A brushless servo motor needs its shaft: 2,500 a year. Positions are in mm from the mounting face, positive to the rear.

- Output: plain 11 k6 end, 23 long, from −23 to 0, with an M4 thread in its face.
- Seal collar, bore 15: 1 to 7. Front bearing 15 × 42 × 13: 7 to 20.
- Rotor pack, bore 16 ± 0.035 as punched: 32.25 to 73.2. A tab in its bore is 2.96 wide and 1 high.
- A 3 thick plate with a 16.01 bore lies at each end of the pack. The front one is recessed 0.4 round the shaft on its front side and needs a stop.
- Rear bearing 12 × 28 × 8: 99 to 107.
- Resolver rotor, bore 9.52: 116.5 to 132.5, held by an M8 nut 6.8 high.
- Pack, plates, rear bearing and resolver go on from the rear.
- Belt pull 360 N at −11.5, torque 6.6 N·m at peak, 6,800 rpm.

Everything behind the front bearing slides on from the rear, so the diameters fall that way: a 21 mm shoulder, then 16.05, 15, 12.01 and 9.5 mm, and the M8 thread.

The weakest place is the 11 mm end. The belt gives 360 × 11.5 / 131 = 32 MPa in bending, and peak torque 6,600 / 261 = 25 MPa in shear. C45 is ample without hardening. I turn it, then grind the seats between centres; the countersink of the M4 thread is the front centre. Undercuts 1.3 mm wide let the wheel run out at the shoulders of the other four seats. The 11 mm end has none at 0, where it would thin the weakest section: the wheel's corner leaves a fillet of up to 0.3 mm there, so a hub's bore needs a chamfer of 0.5 mm.

The pack's bore stays as punched, so the seat is 0.05 mm over 16 and remains tight at the bore's upper limit. A 3 mm keyway takes the tab. It is open to the rear, and its floor lies 6.8 mm from the axis, 0.2 mm clear of the tab.

The 21 mm shoulder runs from 20 to 29.65 mm. It stops the bearing on one side and the recessed plate on the other.

CAD program (OpenSCAD, mm):

```openscad
// Shaft A.

$fn = 96;

// Mounting face and shaft end, to IEC 60072
tip_d = 11;
tip_limits = [0.001, 0.012];  // k6
tip = 23;
tip_thread = 4;
tap_drill = 3.3;
tap_depth = 11.1;
drill_depth = 12.2;

// Body and rear housing
body_end = 80;
rear = 34;

// Bearings and seal
seal_z = 2;
seal_width = 4;
journal_d = 15;  // 6302
front_w = 13;
rear_journal_d = 12;  // 6001
rear_w = 8;

// Stator
sheet = 0.35;
sheets = 117;  // in the stator and in the rotor
stack_end = 73.2;

// Rotor
shoulder_d = 21;
core_bore = 16;
core_key = [3, 1];  // a tab in the bore of each sheet: wide, high
neck_d = 15;

LEAD_IN = 0.6;
SPIGOT = 5;
BEARING_FIT = 0.01;
SLIDING_FIT = 0.02;
CORE_FIT = 0.05;
LAND = 1;
WAVE_GAP = 3;
UNDERCUT_W = 1.3;
UNDERCUT = 0.25;
SHAFT_EDGE = 0.5;
CORE_LEAD = 2;
REAR_CENTRE = 3;
BALANCE_PLATE = 3;
DISH = 0.4;
KEYWAY_ROOM = 0.2;
RESOLVER_L = 16;
RESOLVER_BORE = 9.52;
RESOLVER_PILOT = 2.5;
NUT = 8;
THREAD_END = 7;
eps = 0.01;

// Sizes that follow from them
tip_mid = tip_d + (tip_limits[0] + tip_limits[1]) / 2;
front_end = seal_z + seal_width + LAND + front_w;
rear_z = body_end + rear - 4 - WAVE_GAP - rear_w;
resolver_z = body_end + rear + SPIGOT - RESOLVER_PILOT;
shaft_end = resolver_z + RESOLVER_L + THREAD_END;
stack_z = stack_end - sheet * sheets;
plate_z = stack_z - BALANCE_PLATE + DISH;
keyway_floor = core_bore / 2 - core_key[1] - KEYWAY_ROOM;

// The ground radii, front to rear, and their free ends
tip_r = tip_mid / 2;
journal_r = (journal_d + BEARING_FIT) / 2;
core_r = (core_bore + CORE_FIT) / 2;
core_end = stack_end + BALANCE_PLATE + 1;
rear_journal_r = (rear_journal_d + BEARING_FIT) / 2;
rear_journal_end = rear_z + rear_w + 1;
seat_r = (RESOLVER_BORE - SLIDING_FIT) / 2;
seat_end = resolver_z + RESOLVER_L - 2;

function lean(depth, angle) = depth * tan(angle);

// A blind tapped hole, from z = 0 downward.
module tapped() {
    r = tap_drill / 2;
    rotate_extrude()
        polygon([
            [0, eps], [tip_thread / 2, eps], [tip_thread / 2, -tap_depth],
            [r, -tap_depth], [r, -drill_depth], [0, -drill_depth - lean(r, 31)]
        ]);
}

// A 60 degree countersink, from z = 0 downward.
module centre(mouth) {
    depth = mouth / 2 / tan(30);
    translate([0, 0, -depth])
        cylinder(h = depth + eps, r1 = 0, r2 = lean(depth + eps, 30));
}

// From the shaft end to the rotor's shoulder
module shaft_front() {
    edge = tip_d / 20;
    polygon([
        [0, -tip], [tip_r - edge, -tip], [tip_r, -tip + edge], [tip_r, 0],
        [journal_r - SHAFT_EDGE, 0], [journal_r, SHAFT_EDGE], [journal_r, front_end],
        [shoulder_d / 2, front_end], [shoulder_d / 2, plate_z],
        // From the rotor's shoulder to the nut's thread
        [core_r, plate_z], [core_r, core_end],
        [neck_d / 2, core_end + CORE_LEAD], [neck_d / 2, rear_z],
        [rear_journal_r, rear_z], [rear_journal_r, rear_journal_end - SHAFT_EDGE],
        [rear_journal_r - SHAFT_EDGE, rear_journal_end],
        [rear_journal_r - SHAFT_EDGE, resolver_z],
        [seat_r, resolver_z], [seat_r, seat_end - LEAD_IN / 2],
        [seat_r - LEAD_IN / 2, seat_end], [NUT / 2, seat_end],
        [NUT / 2, shaft_end - LEAD_IN], [NUT / 2 - LEAD_IN, shaft_end],
        [0, shaft_end]
    ]);
}

// Undercuts at the ground shoulders, and the thread's relief: root radius and front edge.
shaft_grooves = [
    [journal_r - UNDERCUT, front_end - UNDERCUT_W],
    [core_r - UNDERCUT, plate_z],
    [rear_journal_r - UNDERCUT, rear_z],
    [seat_r - UNDERCUT, resolver_z],
    [NUT / 2 - 0.9, seat_end],
    [NUT / 2 - 0.9, seat_end + 0.6]
];

// The keyway of the rotor pack is open to the rear.
module keyway() {
    hull()
        for (z = [stack_z, rear_z + 1])
            translate([0, keyway_floor, z])
                rotate([-90, 0, 0])
                    cylinder(h = core_key[0], d = core_key[0]);
}

difference() {
    rotate_extrude()
        difference() {
            shaft_front();
            for (g = shaft_grooves)
                translate(g)
                    square([2, UNDERCUT_W]);
        }
    keyway();
    translate([0, 0, -tip])
        rotate([180, 0, 0]) {
            tapped();
            centre(1.3 * tip_thread);
        }
    translate([0, 0, shaft_end])
        centre(REAR_CENTRE);
}
```
